The middle segment of a robot's thumb needs a gripping surface that doesn't slip on cups and tool handles. The segment is painted metal.

Measured from the joint at the segment's root, z along the thumb and x toward the object:
- The segment is 16.8 mm wide, with its front at x = 12.2 and front edges rounded by 4 mm.
- A recess 1 mm deep runs round the front and both flanks, from z = 11.2 to 22.8 and back to x = 4.2. Its two rear corners on each flank have a 1.3 mm radius. More than 4.9 mm to either side of the middle, the segment itself ends at z = 22.8, so the recess has no end wall there.
- A slot 3.3 mm wide runs along the middle of the recess's floor and on through both its end walls, and a link moves in it.
- The part must end flush with the segment around it.
- It is pressed with up to 30 N.

Dry indoor use; 400 a year; simple tooling only.

Grip on smooth objects calls for a soft, tacky skin, so I press the pad in silicone and bond it into the recess. It is a saddle 1 mm thick over the front and both flanks, which fills the recess flush. On the flanks and the front's corners its end at z = 22.8 lies bare, and an object can catch it. Only the bond holds it there, so the glue must reach right out to that edge. Both ends are also bare for 3.3 mm where they cross the slot, which must stay free of glue.

Seven grooves run across it, 0.6 mm wide and 0.25 mm deep at a pitch of 1.6 mm. They give the surface edges that bite along the thumb, and still leave 0.75 mm of rubber under them, also where the pad bridges the slot.

Neither the flanks nor the grooves form an undercut in the direction in which the mould opens. A plain two-part mould that parts at the rim is therefore enough, without slides.

The flat front is about 8.8 × 11.6 mm, but the grooves and the slot carry nothing. Thirty newtons on the 5.5 × 7.4 mm that are left make 0.74 MPa, which silicone still takes.

CAD program (CadQuery, mm):

```python
"""Thumb middle pad."""

import cadquery as cq

SKIN, RIB_PITCH = 1, 1.6  # thickness of the pads, pitch of their ribs
THUMB_HALF = 8.4
THUMB_FRONT = 12.2


def pad_ribs():
    """The fine grooves across a ribbed pad."""
    first, count = 11.9, 7
    ribs = cq.Workplane("XY")
    for k in range(count):
        ribs = ribs.union(
            cq.Workplane("XY", origin=(-10, -12, first + k * RIB_PITCH))
            .box(30, 24, 0.6, centered=False)
        )
    return ribs.cut(thumb_middle_body(0.25))


def thumb_middle_body(inset=0):
    """The front of the thumb's middle segment; with inset, the body that lies so far under its surface."""
    return (
        cq.Workplane("XY")
        .box(THUMB_FRONT - inset, 2 * (THUMB_HALF - inset), 40, centered=(False, True, False))
        .edges("|Z and >X")
        .fillet(4 - inset)
    )


# A pad is what its zone holds between two bodies: the zone, the outer body, the inner one.
zone = (
    cq.Workplane("XY", origin=(4.2, 0, 11.2))
    .box(24 - 4.2, 32, 22.8 - 11.2, centered=(False, True, False))
    .edges("|Y and <X")
    .fillet(1.3)
)

result = (
    thumb_middle_body()
    .intersect(zone)
    .cut(thumb_middle_body(SKIN))
    .cut(pad_ribs())
)
```
